This is the body of an electric cylinder, between two 75 mm square end caps. Distances run from its rear face.
- Cap faces are 230 mm apart. Each cap centres by a 62.94 mm spigot and is held by four M8 bolts on a 56.5 mm square, reaching 17 mm in and pulling 1.9 kN each.
- A 3 mm dowel enters each end by 5 mm, 35 mm from the axis and 15° above the side.
- A piston on plastic rings runs in a finished 63 H7 bore. It enters from the rear.
- Two keys on the piston, 10.08 mm wide, reach 35 mm from the axis at top and bottom and take 7 N m.
- Size 8 T-slot switches must be adjustable along the stroke.
- One side needs an M10 x 1 grease port at 136 mm and an M4 earth screw near the rear.
- 500 a year; one tool of a few thousand euros is allowed.

Almost everything here runs the full length, so I extrude it in 6063-T6. One die gives the slots, key grooves and bolt holes in every piece.

The grooves are 10.4 mm wide and reach 35.5 mm from the axis, which leaves a 2 mm wall outside them. Two switch slots lie in each face, 16 mm either side of the middle, clear of the grooves. The bolt holes are extruded at 6.8 mm, the tapping size for M8, and tapped 22 mm deep.

The die leaves the bore at 62.2 mm. It is bored and honed to 63.03, and hard anodising closes it to 63 H7. The same bore centres both caps, so they line up with the piston. A 30° cone in the rear mouth, 0.8 mm deep on the radius, closes the piston's rings as they enter. The grease port and earth hole are drilled and tapped through the 6 mm side wall. Sharp edges where they break into the bore would shave the piston's rings: these pass the earth hole as they enter, and the grease port on every full stroke. So the inner edges are rounded by 0.5 mm, after boring and tapping and before honing.

The model, in build123d:

```python
"""Barrel."""

import math
from build123d import *

EDGE = 0.3
DRILL_POINT = 118
PITCH = {2.5: 0.45, 3: 0.5, 4: 0.7, 5: 0.8, 6: 1, 8: 1.25}
TAP_DRILL = {3: 2.5, 4: 3.3, 5: 4.2, 6: 5, 8: 6.8}
BODY, BODY_R, BORE = 75, 7, 63
FLANGE_L = 35
HOUSING_L, CAP_L, BARREL_L = 76, 30, 230
BOLT_SQUARE, BOLT = 56.5, 8  # the bolt square of ISO 15552, size 63
DOWEL_R = 35
DOWEL_ANGLE = 15
DOWEL_HOLE, DOWEL_DEPTH, DOWEL_DRILL, DOWEL_DRILL_DEPTH = 3.03, 5.3, 2.8, 7  # a slip fit, shut in between two blind holes
PLUG_PITCH = 1
SLOT_ASIDE, SLOT_W, SLOT_MOUTH, SLOT_LIP, SLOT_DEPTH, SLOT_R = 16, 6.5, 5.3, 1.8, 5, 0.6  # T-slot for size 8 cylinder switches
FLUTE_ASIDE, FLUTE_W, FLUTE_FLOOR, FLUTE_DEPTH = 24.5, 4, 1.6, 1.2
GUIDE_W, GUIDE_REACH, GUIDE_CORNER = 10.4, 35.5, 0.4  # grooves for the guide blocks, greased at assembly
DIE_BORE = BORE - 0.8  # cleans up at the extrusion's tolerance
HONED_BORE = BORE + 0.03  # hard anodising closes it to 63 H7
BORE_LEAD, BORE_LEAD_ANGLE = 0.8, 30  # the cone in the rear mouth that closes the wear bands
BARREL_TAP_DEPTH = 22
PLUG_D = 10
EARTH_D = 4
EARTH_Z = 18
PORT_ROUND = 0.5  # on the ports' edges in the bore, which the wear bands pass
BARREL_SPIGOT_L = 7
REAR_BUMPER = (44.45, 25.4, 12)
BUMPER_SEAT = 3
NUT_FLANGE_L = 10
STROKE, OVERTRAVEL = 100, 10
STOP_PLATE_T = 5
AT_HOUSING = FLANGE_L
AT_REAR_CAP = AT_HOUSING + HOUSING_L
AT_BARREL = AT_REAR_CAP + CAP_L
AT_REAR_BUMPER = AT_BARREL + BARREL_SPIGOT_L - BUMPER_SEAT
AT_STOP_PLATE = AT_REAR_BUMPER + REAR_BUMPER[2] + OVERTRAVEL
AT_NUT = AT_STOP_PLATE + STOP_PLATE_T
GREASE_Z = AT_NUT + NUT_FLANGE_L / 2 + STROKE - AT_BARREL  # over the nut's grease nipple with the rod out


def polar(radius, angle):
    return radius * math.cos(math.radians(angle)), radius * math.sin(math.radians(angle))


def square(side):
    return [(sx * side / 2, sy * side / 2) for sx, sy in ((1, 1), (-1, 1), (-1, -1), (1, -1))]


CORNERS = square(BOLT_SQUARE)
DOWEL_AT = polar(DOWEL_R, DOWEL_ANGLE)
BARREL_PORTS = [(PLUG_D, PLUG_PITCH, GREASE_Z), (EARTH_D, PITCH[EARTH_D], EARTH_Z)]


def point_length(d):
    return d / 2 / math.tan(math.radians(DRILL_POINT / 2))


def half_section(points):
    """A closed outline of (radius, z), to be revolved."""
    with BuildSketch(Plane.XZ) as section:
        with BuildLine():
            Polyline(*points, close=True)
        make_face()
    return section.sketch


def front_faces(points, z):
    return [Plane((x, y, z), z_dir=(0, 0, 1)) for x, y in points]


def rear_faces(points, z):
    return [Plane((x, y, z), z_dir=(0, 0, -1)) for x, y in points]


def far_face(x, z):
    return Plane((x, 0, z), x_dir=(0, 0, 1), z_dir=(1, 0, 0))


def holes(mouths, *steps, sink=0, point=False):
    """Cuts a hole of (diameter, depth) steps below each plane; sink chamfers its mouth, point leaves the drill's cone."""
    wall, top = [(0, 0)], 0
    for d, depth in steps:
        wall += [(d / 2 + sink, 0), (d / 2, -sink)] if sink and not top else [(d / 2, -top)]
        wall.append((d / 2, -depth))
        top = depth
    wall.append((0, -top - point * point_length(steps[-1][0])))
    with BuildPart(mode=Mode.PRIVATE) as cutter:
        revolve(half_section(wall), Axis.Z)
    with Locations(*mouths):
        add(cutter.part, mode=Mode.SUBTRACT)


def dowel_hole(mouths, d=DOWEL_HOLE):
    holes(mouths, (d, DOWEL_DEPTH), (DOWEL_DRILL, DOWEL_DRILL_DEPTH), sink=EDGE, point=True)


def rounded_path(corners):
    """A closed outline of (x, y, radius) as (start, middle, end) of each corner; a sharp one has only its start."""
    path = []
    for before, (x, y, radius), after in zip(corners[-1:] + corners, corners, corners[1:] + corners):
        here = Vector(x, y)
        a, b = ((Vector(*other[:2]) - here).normalized() for other in (before, after))
        half = math.acos(a.dot(b)) / 2
        leg, rise = radius / math.tan(half), radius / math.sin(half) - radius
        path.append([here + a * leg, here + (a + b).normalized() * rise, here + b * leg] if radius else [here])
    return path


def rounded_outline(corners):
    path = rounded_path(corners)
    with BuildSketch() as outline:
        with BuildLine():
            for corner, following in zip(path, path[1:] + path):
                if len(corner) == 3:
                    ThreePointArc(*corner)
                Line(corner[-1], following[0])
        make_face()
    return outline.sketch


def to_axis(*walls):
    """The half section between the axis and a wall; a second wall is given from its own, opposite end."""
    wall = walls[0] + (walls[1][::-1] if len(walls) > 1 else [])
    return half_section([(0, wall[0][1]), *wall, (0, wall[-1][1])])


def barrel_corners():
    """(x, y, radius) round the extrusion: two switch slots in each face, and two flutes in each upright one."""
    face, corners = BODY / 2, []
    lip, floor = face - SLOT_LIP, face - SLOT_DEPTH
    slot_side = [(face, SLOT_MOUTH / 2, SLOT_R), (lip, SLOT_MOUTH / 2, 0), (lip, SLOT_W / 2, 0.4), (floor, SLOT_W / 2, 0.4)]
    flute_side = [(face, FLUTE_W / 2, SLOT_R), (face - FLUTE_DEPTH, FLUTE_FLOOR / 2, SLOT_R)]
    for quarter in range(4):
        half = []
        for aside, side in [(SLOT_ASIDE, slot_side), (FLUTE_ASIDE, flute_side)][:2 - quarter % 2]:
            half += [(x, aside - y, r) for x, y, r in side] + [(x, aside + y, r) for x, y, r in side[::-1]]
        for x, y, r in [(x, -y, r) for x, y, r in half[::-1]] + half + [(face, face, BODY_R)]:
            turned = complex(x, y) * 1j ** quarter
            corners.append((turned.real, turned.imag, r))
    return corners


def barrel_section():
    with BuildSketch() as section:
        add(rounded_outline(barrel_corners()))
        Circle(DIE_BORE / 2, mode=Mode.SUBTRACT)
        RectangleRounded(GUIDE_W, 2 * GUIDE_REACH, GUIDE_CORNER, mode=Mode.SUBTRACT)  # guide grooves
        with Locations(*CORNERS):
            Circle(TAP_DRILL[BOLT] / 2, mode=Mode.SUBTRACT)
    return section.sketch


r = HONED_BORE / 2
rear_mouth = [(r + BORE_LEAD, 0), (r, BORE_LEAD / math.tan(math.radians(BORE_LEAD_ANGLE)))]
front_mouth = [(r + EDGE, BARREL_L), (r, BARREL_L - EDGE)]
with BuildPart() as barrel:
    extrude(barrel_section(), BARREL_L, dir=(0, 0, 1))
    revolve(to_axis(rear_mouth, front_mouth), Axis.Z, mode=Mode.SUBTRACT)
    for faces, z in ((rear_faces, 0), (front_faces, BARREL_L)):
        holes(faces(CORNERS, z), (BOLT, BARREL_TAP_DEPTH), sink=EDGE)
        dowel_hole(faces([DOWEL_AT], z))
    for d, _, z in BARREL_PORTS:
        holes([far_face(BODY / 2, z)], (d, BODY / 4), sink=EDGE)  # grease port and earth terminal
        port_edges = barrel.edges().filter_by_position(Axis.Z, z - d / 2 - EDGE, z + d / 2 + EDGE)
        fillet(port_edges.filter_by_position(Axis.X, 0, r + EDGE), PORT_ROUND)  # only those in the bore

result = barrel.part
```
